- Feeds oil from the bottom of a glass bottle to a hand pump in its screw-on head, 0.21 ml a stroke.
- Datum: the bottle's base; z up from it.
- Top: a PP socket for a soft 3.5 mm tube, 5 mm deep, vertical, with a barb ring. Its stop is at z = 137.7, 16.7 mm off the bottle's axis.
- Bottom: a strainer takes the last 5 mm of the tube. It is 11.4 mm across and reaches 13.1 mm beyond the tube's end.
- The strainer's inlet should be 1 to 3 mm above the floor, which is highest in the middle, at z = 12.
- Neck: 44.6 mm bore. Tube and strainer pass through it whenever the head is unscrewed.
- Oil up to 80 mPa·s; washing at 70 °C.
- Quantity: 200,000 a year.

A straight tube would fail at the neck: 16.7 mm off the axis plus the strainer's 5.7 makes 22.4, and the neck's radius is 22.3. So the tube bows inward.

From the stop it runs 5.1 mm straight, which fills the socket. It then bends through 8.3° at a 250 mm radius and runs on for 70 mm. The strainer ends near the middle of the floor, with its inlet about 2 mm above it, and passes the neck freely. The bend is so gentle that the bore stays round.

I use stock LDPE tube, 3.5 x 2.1 mm, cut to 111 mm and set to its bow. It is soft enough to seal on the barb ring. If the pump refills in half a second, oil at 80 mPa·s loses about 8 kPa in the bore, little against the suction available.

The floor is lower round its edge, so a shallow pool stays there for pouring out.

The model, in FreeCAD:

```python
"""Dip tube. Origin: the middle of its top end, at the socket's stop (z = 137.7 from the bottle's base); z up, -x toward the bottle's axis."""

import math

import FreeCAD as App
import Part
from FreeCAD import Vector

TUBE_D, TUBE_BORE = 3.5, 2.1
DIP_DROP, DIP_BEND_R, DIP_LEAN, DIP_RUN = 5.1, 250, 8.3, 70


def dip_path():
    def on_bend(angle):
        a = math.radians(angle)
        return Vector(
            -DIP_BEND_R + DIP_BEND_R * math.cos(a),
            0,
            -DIP_DROP - DIP_BEND_R * math.sin(a),
        )

    lean = math.radians(DIP_LEAN)
    bend_start = Vector(0, 0, -DIP_DROP)
    bend_end = on_bend(DIP_LEAN)
    foot = bend_end + Vector(-DIP_RUN * math.sin(lean), 0, -DIP_RUN * math.cos(lean))
    return Part.Wire([
        Part.LineSegment(Vector(0, 0, 0), bend_start).toShape(),
        Part.Arc(bend_start, on_bend(DIP_LEAN / 2), bend_end).toShape(),
        Part.LineSegment(bend_end, foot).toShape(),
    ])


def sweep_circle(path, diameter):
    profile = Part.Wire([Part.makeCircle(diameter / 2)])
    return path.makePipeShell([profile], True, False)


path = dip_path()
d = TUBE_D
bore = TUBE_BORE

tube = sweep_circle(path, d).cut(sweep_circle(path, bore))

result = tube
Part.show(result)
```
